A skid-steered mower has its left drive chains outside an 8 mm side plate. Design the enclosure that covers them and carries the wheel hubs. x runs rearward, z up from the ground, y outward from the machine's middle; points are x/z in mm.
- Side plate: outer face y 233; corners −82/418, −252/168, −110/86, 566/86, 566/249, 190/318.
- Hub plates seat at y 290. M8 screws, in weld nuts inside the case: −62/340, 90/292, 206/246, 146/126, −62/124, −144/212; 418/240, 542/230, 542/120, 418/120.
- Front axle −46/223: its 155 mm sprocket enters from outside.
- Rear axle 485/181: screw heads fill an 86 mm square and slide 9 mm along the chain.
- Gearmotor 160/174: four screws on a 100 mm circle, at 190/213, 199/143, 129/135 and 120/205, driven from outside. So are, through 16 mm tubes welded into plate and case, nose screws at −176/214 and −114/306.
- Loads: 1.5 kN per wheel, up to 150 mm outboard of the seat; chain pull 5.6 kN.
- Greased chains, no oil. Grass stays out, water must not stand.
- 250 a year.

The case has to be a stiff hub seat and a dirt cover at once. I make it as one tray of 5 mm S235, laser-cut and bent, then welded to the side plate. At 250 a year a pressing tool wouldn't pay.

The face lies at y 290. Six flanges turn inward along the plate's outline to y 233, so the tray is 57 mm deep and forms a closed box with the plate. That box takes the wheel's overhang. The flanges stop short of each other at the corners, so that each can be bent; the corners are then welded shut. At 190/318, where the outline turns inward, 11 mm stays open between the two top flanges. A filler 10 mm wide and 57 mm long has to be welded in there, or grass and rain get in.

Round the front axle is a 166 mm window, 5.5 mm clear of the sprocket. It runs on as a 76 mm slot towards the pinion, so the chain can be laid round it from outside. The rear opening is 99 × 90 mm: 90 for the screw heads and 9 more for the travel.

Holes of 16 mm let a driver reach the gearmotor. The front hub plate then covers three of the four ways, and a plug closes the hole at 199/143. A 10 mm hole in the floor stays open for water. An M8 thread above the rear chain, drawn as an 8 mm hole, admits a grease spray's tube; a screw closes it.

The part in build123d (millimetres):

```python
"""Left chain case, in its place on the machine. Here y runs to the right from the machine's middle, so this case lies at negative y."""

import math
from functools import cache
from build123d import *

SIDES = (-1, 1)
Y = Vector(0, 1, 0)
Z = Vector(0, 0, 1)
CLEAR = {3: 3.4, 4: 4.5, 5: 5.5, 6: 6.6, 8: 9, 10: 11, 12: 12.5}  # clearance holes
FRONT_R, REAR_R, FRONT_X, REAR_X = 223, 181, -46, 485
PLATE_Y, PLATE_T = 225, 8  # inner face of the side plates
CASE_Y, CASE_T = 290, 5  # outer face of the chain cases
SIDE_OUTLINE = [(-82, 418), (-252, 168), (-110, 86), (566, 86), (566, 249), (190, 318)]
UPPER_TUBE, LOWER_TUBE = (-76, 398), (-226, 176)
AXLE_PLATE_T, CHAIN_SLACK, CHAIN_TAKE_UP = 6, 3, 6  # each hub's plate slides on its slots, both ways from the taut length of a new chain
AXLE_PLATE_BOLTS = [(-62, 340), (90, 292), (206, 246), (146, 126), (-62, 124), (-144, 212)]
REAR_PLATE_BOLTS = [(418, 240), (542, 230), (542, 120), (418, 120)]
CASE_GAP = 5.5
OIL_PLUG = (263, 274)  # closes the hole for a chain spray's tube, over the rear chain's upper run; the front chain is sprayed through the gearmotor screw hole at 199/143
WEEP_HOLE, WEEP_D = (300, 256), 10  # x and y in each case's floor; it stays open, so that water runs out
ACCESS_D = 16
PITCH = 12.7
PINION_TEETH, FRONT_TEETH, REAR_TEETH = 15, 37, 30
FRONT_LINKS, REAR_LINKS = 60, 74
GEARMOTOR_PCD = 100
GEARMOTOR_LEAN = 7


def spot(point, normal, along=None):
    """A place at a point, with its z along the normal."""
    return Location(Plane(Vector(point), x_dir=along, z_dir=Vector(normal)))


def across(x, y, z, side=1):
    """A place whose z points to the right (side 1) or to the left."""
    return spot((x, y, z), (0, side, 0), (1, 0, 0))


def side_view(point):
    return point.X, point.Z


def flip(point, side=-1):
    x, y, *rest = point
    return (x, side * y, *rest)


def both(half):
    """A right half outline, closed by its mirror image."""
    return [*half, *[flip(p) for p in reversed(half)]]


def ring(count, circle, start=0):
    return [Rot(0, 0, start + k * 360 / count) * Pos(circle / 2, 0, 0) for k in range(count)]


def sloping(a, b):
    """The plane through two points (x, z), square to the side view; from front to rear it faces up."""
    return Plane((a[0], 0, a[1]), x_dir=(b[0] - a[0], 0, b[1] - a[1]), z_dir=(a[1] - b[1], 0, b[0] - a[0]))


def outline(points):
    """A face from corners (u, v) or (u, v, radius)."""
    face = Face(Wire.make_polygon([Vector(p[0], p[1]) for p in points]))
    for p in points:
        if len(p) > 2 and p[2]:
            face = face.fillet_2d(p[2], [min(face.vertices(), key=lambda v: math.hypot(v.X - p[0], v.Y - p[1]))])
    return face if face.normal_at().Z > 0 else -face


def slab(plane, points, thick, mode=Mode.ADD):
    extrude(plane * outline(points), thick, dir=plane.z_dir, mode=mode)


def oblong(long, wide, radius):
    return both([(-long / 2, wide / 2, radius), (long / 2, wide / 2, radius)])


def holes(places, d, reach=9):
    with Locations(*places):
        Cylinder(d / 2, 2 * reach, mode=Mode.SUBTRACT)


def set_in(points, by):
    """An anticlockwise outline with each edge moved inward by its own amount."""
    moved = []
    for k, p in enumerate(points):
        e0, e1 = (p - points[k - 1]).normalized(), (points[(k + 1) % len(points)] - p).normalized()
        turn = e0.cross(e1).Z
        moved.append(p + (e0 * by[k] - e1 * by[k - 1]) / -turn if abs(turn) > 1e-6 else p + Z.cross(e1) * by[k])
    return moved


def facing(points):
    return sum((a.cross(b) for a, b in zip(points, points[1:] + points[:1])), Vector()).normalized()


def folded(thick, panels, inward, radius=None, beside=(), gap=0.1, butt=None):
    """Bent sheet. Each panel is a list of corners (x, y, z) or (x, y, z, radius) on one skin of the sheet; the metal
    lies toward `inward` of the first. A panel is bent from the first earlier one that shares an edge with it. Other
    shared edges, also with the panels `beside` of another piece, are left as open corners for a weld."""
    radius = radius or thick
    panels = [[tuple(p) for p in panel] for panel in panels]
    corners = lambda panel: [Vector(*tuple(p)[:3]) for p in panel]
    edges = lambda panel: list(zip(c := corners(panel), c[1:] + c[:1]))
    near = lambda a, b: (a - b).length < 0.01
    within = lambda p, a, b: (p - a).length + (b - p).length < (b - a).length + 1e-6
    shared = lambda a, b, panel: [(k, near(a, c)) for k, (c, d) in enumerate(edges(panel)) if near(a, c) and near(b, d) or near(a, d) and near(b, c)]
    if facing(corners(panels[0])).dot(Vector(inward)) > 0:
        panels[0].reverse()
    bends = []
    for i, panel in enumerate(panels[1:], 1):
        j, k, same = next((j, k, hit[0][1]) for j in range(i) for k, e in enumerate(edges(panels[j])) if (hit := shared(*e, panel)))
        if same:
            panel.reverse()
        bends.append((j, k, i, shared(*edges(panels[j])[k], panel)[0][0]))
    bent = {(j, k) for j, k, _, _ in bends} | {(i, m) for _, _, i, m in bends}
    solids, trimmed, turns = [], [], {}
    for i, panel in enumerate(panels):
        normal, back = facing(corners(panel)), []
        for k, (a, b) in enumerate(edges(panel)):
            other = next((p for p in [*panels, *beside] if p is not panel and shared(a, b, p)), None)
            if other is None:
                back.append((butt or thick + 0.1) * any(within(a, *e) and within(b, *e) for p in beside for e in edges(p)))
                continue
            c, d = edges(other)[shared(a, b, other)[0][0]]
            onward = facing(corners(other)).cross(d - c).normalized()
            turn, convex = 180 - onward.get_angle(normal.cross(b - a)), onward.dot(normal) < 0
            turns[i, k] = turn, convex
            half = math.tan(math.radians(turn / 2))
            back.append((radius + thick * convex) * half if (i, k) in bent else thick * half + 0.1 if convex else gap)
        plane = Plane(corners(panel)[0], z_dir=normal)
        flat = set_in([plane.to_local_coords(p) for p in corners(panel)], back)
        trimmed.append([plane.from_local_coords(p) for p in flat])
        solids.append(Solid.extrude(plane * outline([(p.X, p.Y, *q[3:]) for p, q in zip(flat, panel)]), normal * -thick))
    for j, k, i, m in bends:
        (a, b), (c, d), normal, count = edges(trimmed[j])[k], edges(trimmed[i])[m], facing(corners(panels[j])), len(panels[j])
        way, (turn, convex) = (b - a).normalized(), turns[j, k]
        start = max(thick / 2 * ((j, (k - 1) % count) in bent), (d - a).dot(way))  # a relief where two bends meet
        end = min((b - a).length - thick / 2 * ((j, (k + 1) % count) in bent), (c - a).dot(way))
        p, q = a + way * start, a + way * end
        axis = Axis(p - normal * (radius + thick), way) if convex else Axis(p + normal * radius, -way)
        solids.append(Solid.revolve(Face(Wire.make_polygon([p, q, q - normal * thick, p - normal * thick])), turn, axis))
    return solids[0].fuse(*solids[1:], tol=1e-4).clean()


def pitch_radius(teeth):
    return PITCH / 2 / math.sin(math.pi / teeth)


def centres(teeth, links):
    """The distance from the pinion at which a chain of so many links closes."""
    far = 250
    for _ in range(30):
        lean = math.asin((pitch_radius(teeth) - pitch_radius(PINION_TEETH)) / far)
        far = (links - PINION_TEETH * (0.5 - lean / math.pi) - teeth * (0.5 + lean / math.pi)) * PITCH / 2 / math.cos(lean)
    return far


FRONT_AXLE, REAR_AXLE = Vector(FRONT_X, 0, FRONT_R), Vector(REAR_X, 0, REAR_R)
FRONT_C, REAR_C, SPAN = centres(FRONT_TEETH, FRONT_LINKS), centres(REAR_TEETH, REAR_LINKS), (REAR_AXLE - FRONT_AXLE).length
MOTOR_AXIS = FRONT_AXLE + (REAR_AXLE - FRONT_AXLE).normalized().rotate(Axis.Y,
        math.degrees(math.acos((FRONT_C ** 2 + SPAN ** 2 - REAR_C ** 2) / (2 * FRONT_C * SPAN)))) * FRONT_C
TO_FRONT, TO_REAR = (FRONT_AXLE - MOTOR_AXIS).normalized(), (REAR_AXLE - MOTOR_AXIS).normalized()
FRONT_SEAT = REAR_SEAT = CASE_Y + AXLE_PLATE_T
REAR_HUBS = [spot(REAR_AXLE + Y * s * REAR_SEAT, Y * s, TO_REAR) for s in SIDES]
GEARMOTORS = [spot(MOTOR_AXIS + Y * s * PLATE_Y, Y * s, Z.rotate(Axis.Y, -GEARMOTOR_LEAN)) for s in SIDES]
GEARMOTOR_HOLES = ring(4, GEARMOTOR_PCD, 45)
GEARMOTOR_BOLTS = [side_view((GEARMOTORS[1] * p).position) for p in GEARMOTOR_HOLES]


def chain_case(s):
    face = [(x, s * CASE_Y, z) for x, z in SIDE_OUTLINE]
    inner = s * (PLATE_Y + PLATE_T)
    flanges = [[a, b, (b[0], inner, b[2]), (a[0], inner, a[2])] for a, b in zip(face, face[1:] + face[:1])]
    front, rear = Pos(0, s * CASE_Y, 0) * across(*FRONT_AXLE), REAR_HUBS[s > 0]
    with BuildPart() as case:
        add(folded(CASE_T, [face, *flanges], Y * -s, gap=CASE_GAP))
        holes([front], 166)  # window for the sprocket, which runs on to the pinion
        with Locations(spot(FRONT_AXLE - TO_FRONT * 93 + Y * s * CASE_Y, Y, TO_FRONT)):
            Box(186, 76, 18, mode=Mode.SUBTRACT)
        holes([across(*(FRONT_AXLE - TO_FRONT * 186 + Y * s * CASE_Y))], 76)
        holes([across(x, s * CASE_Y, z) for x, z in GEARMOTOR_BOLTS], ACCESS_D)
        holes([across(*on_nose(*p, s * CASE_Y)) for p in NOSE_SCREWS], ACCESS_D + 0.2)
        holes([across(x, s * CASE_Y, z) for x, z in AXLE_PLATE_BOLTS + REAR_PLATE_BOLTS], CLEAR[8])
        travel = CHAIN_SLACK + CHAIN_TAKE_UP
        slab(Plane(rear * Pos(travel / 2 - CHAIN_SLACK, 0, -20)), oblong(90 + travel, 90, 10), 20, Mode.SUBTRACT)  # room for the rear hub's screws
        holes([across(OIL_PLUG[0], s * CASE_Y, OIL_PLUG[1])], 8)
        holes([Pos(*flip(WEEP_HOLE, s), SIDE_OUTLINE[2][1])], WEEP_D)
    return case.part


@cache
def make_left_chain_case():
    return chain_case(-1)


NOSE = sloping(LOWER_TUBE, UPPER_TUBE)  # x up the nose from the lower tube, z forward
NOSE_SCREWS = [(60, -20), (170, -20)]  # along and out of that plane


def on_nose(u, w, y=0):
    return NOSE.origin + NOSE.x_dir * u + NOSE.z_dir * w + Y * y


result = make_left_chain_case()
```
